This plate closes the top of a robot arm's column. The base drive hangs below it and the shoulder turns above it. Datum: base axis, top face z = 0.

- Drive: 67 mm body, front face at z = -4. M3 threads on a 61 mm circle every 30°, except at 30° and 210°. At 210° a 3 mm pin stands 3.5 mm proud.
- Shaft seal 48 mm outside, 4 mm wide, above the drive.
- Two uprights, their tops at z = -8, at x = ±38.5, each with M3 threads at y = ±13 and a 3 mm dowel, 4 mm proud, at y = 0.
- Column inside: 85 mm square, corners R5.
- The shoulder turns 0.5 mm above. Its groove, radius 25 to 42 and 5 mm deep, holds buffers that must meet a stop at 30°, 8° wide, under 45 N m.
- A driver reaches screws with 7 mm heads at (±32, -36.5) from below.
- 3 mm gauge pin at (-38.5, 26).
- 20 a year.

Everything here hangs on one axis, so I mill the plate from 6061-T6 and bore the seal and drive seats in one set-up.

It is 8 mm thick: a 4 mm web holds the seal, and a 67 mm pilot 4 mm deep centres the drive. The ten drive screws are countersunk and the strut screws counterbored, because the shoulder passes only 0.5 mm above.

The pin's hole is reamed only 3.5 mm deep. The last 0.5 mm keeps the smaller size of the drill, so the pin cannot walk out.

The stop is a lug left standing on the plate, radius 25.5 to 41.5 and 5 mm high. The peak torque pushes it with 45 / 0.0335 = 1,340 N. About 2.75 mm above its root, on a section of 16 x 4.7 mm, that bends it at 63 MPa.

Two 8 mm holes let the driver and screw heads through. The outline is 84.9 mm square with R5.5 corners, so it slips inside the column.

The model, in FreeCAD:

```python
"""Column head plate. z = 0 is its outer face"""

import FreeCAD as App
import Part
from FreeCAD import Vector
from math import cos, radians, sin

CLEAR = {1.6: 1.8, 2: 2.4, 2.5: 2.9, 3: 3.4, 4: 4.5, 5: 5.5, 6: 6.6}
WELL = {1.6: 3.3, 2: 4.2, 2.5: 5, 3: 6, 4: 8}  # counterbores
SUNK = 2.24  # ISO 10642 head, in diameters
DOWEL, DOWEL_LENGTH = 3, 8
LEAD = 0.3  # lead-in chamfers
REAMED = 0.15  # what a reamer takes out

LIP = 4
CLOCK_PIN, CLOCK_PROUD = (3, 8), 4.5  # hardened, 3.5 in the plate and 4.5 in the gear housing, it clocks and locks the cartridge
DRIVE_D, MOUNT_PCD = 67, 61
MOUNT_SCREW, MOUNT_SCREWS = 3, 12
SEAL = (38, 48)  # bore, outside

LUG_ANGLE = 30
BLOCK_PLAY = 0.5
STOP_INNER = 25  # radius of the groove
STOP_LUG = 8  # degrees that it takes up
STOP_BLOCK = (16, 6, 5)  # across the groove, along it, and high
STOP_OUTER = STOP_INNER + 2 * BLOCK_PLAY + STOP_BLOCK[0]
ZERO_HOLE = 3
ROLL_ZERO = (6.5, 26)

SIDE, WALL = 90, 2.5
INNER = SIDE / 2 - WALL
INNER_CORNER, HEAD_PLATE = 5, 8
STRUT_THICK = 8
STRUT_SCREWS = 13
ROLL_TURN = 120
FOOT_MIDDLE = 8.5
FOOT_SCREW = 13
UP, DOWN = Vector(0, 0, 1), Vector(0, 0, -1)


def rounded(width, height, radius, low, high):
    box = Part.makeBox(width, height, high - low, Vector(-width / 2, -height / 2, low))
    return box.makeFillet(radius, [e for e in box.Edges if e.BoundBox.ZLength > (high - low) / 2])


def turned(profile):
    """A turned section (diameter, z)."""
    points = [Vector(d / 2, 0, z) for d, z in profile]
    section = Part.Face(Part.makePolygon(points + points[:1]))
    return section.revolve(Vector(0, 0, 0), UP, 360)


def circle(pcd, count, start=0):
    return [(pcd / 2 * cos(a), pcd / 2 * sin(a)) for a in (radians(start + 360 * k / count) for k in range(count))]


def drilled(points, d, depth, z=0, into=DOWN):
    return [Part.makeCylinder(d / 2, depth, Vector(x, y, z), into) for x, y in points]


def reamed(points, d, depth, z):
    """From beneath."""
    return drilled(points, d, depth, z, UP) + drilled(points, d - REAMED, depth + 0.7, z, UP)


def counterbored(points, m, through, well):
    return drilled(points, CLEAR[m], through) + drilled(points, WELL[m], well)


def countersunk(points, m, through):
    heads = [Part.makeCone(SUNK * m / 2, m / 2, (SUNK - 1) * m / 2, Vector(x, y, 0), DOWN) for x, y in points]
    return drilled(points, CLEAR[m], through) + heads


def seat(d, depth, z=0, into=-1):
    """A bore with a lead-in."""
    return turned([(0, z), (d + 2 * LEAD, z), (d, z + into * LEAD), (d, z + into * depth), (0, z + into * depth)])


def drive_seat(thick):
    """The seal's bore, the cartridge's pilot, its screws and its clocking pin."""
    mount_points = [p for k, p in enumerate(circle(MOUNT_PCD, MOUNT_SCREWS, ROLL_TURN)) if k % 6 != 3]  # on the drive's y stand the clocking pin and the stop's lug
    tools = [seat(SEAL[1], thick), seat(DRIVE_D, thick - LIP, -thick, 1)]
    tools += countersunk(mount_points, MOUNT_SCREW, thick)
    tools += reamed(circle(MOUNT_PCD, 1, ROLL_TURN + 90), CLOCK_PIN[0], CLOCK_PIN[1] - CLOCK_PROUD, -LIP)  # not reamed through, so the pin cannot walk out
    return tools


def stop_lug(angle):
    """A wedge-shaped lug that runs in a groove between two bonded polyurethane blocks."""
    def at(radius, turn):
        a = radians(angle + turn)
        return Vector(radius * cos(a), radius * sin(a), 0)

    inner, outer, half = STOP_INNER + BLOCK_PLAY, STOP_OUTER - BLOCK_PLAY, STOP_LUG / 2
    lug = Part.Wire([
        Part.LineSegment(at(inner, -half), at(outer, -half)).toShape(),
        Part.Arc(at(outer, -half), at(outer, 0), at(outer, half)).toShape(),
        Part.LineSegment(at(outer, half), at(inner, half)).toShape(),
        Part.Arc(at(inner, half), at(inner, 0), at(inner, -half)).toShape(),
    ])
    return Part.Face(lug).extrude(Vector(0, 0, STOP_BLOCK[2]))


strut_x = INNER - STRUT_THICK / 2
strut_screws = [(s * strut_x, y) for s in (-1, 1) for y in (-STRUT_SCREWS, STRUT_SCREWS)]
strut_dowels = [(s * strut_x, 0) for s in (-1, 1)]
zero_point = (ROLL_ZERO[0] - SIDE / 2, ROLL_ZERO[1])

plate = rounded(2 * INNER - 0.1, 2 * INNER - 0.1, INNER_CORNER + 0.5, -HEAD_PLATE, 0)
holes = drive_seat(HEAD_PLATE)
holes += counterbored(strut_screws, 3, HEAD_PLATE, 3.5)
holes += reamed(strut_dowels, DOWEL, DOWEL_LENGTH / 2, -HEAD_PLATE)
holes += drilled([zero_point], ZERO_HOLE, HEAD_PLATE)
holes += drilled([(s * (SIDE / 2 - FOOT_SCREW), FOOT_MIDDLE - SIDE / 2) for s in (-1, 1)], WELL[4], HEAD_PLATE)  # they pass the shoulder's screws and their driver
for hole in holes:
    plate = plate.cut(hole)
plate = plate.fuse(stop_lug(LUG_ANGLE)).removeSplitter()

result = plate
Part.show(result)
```
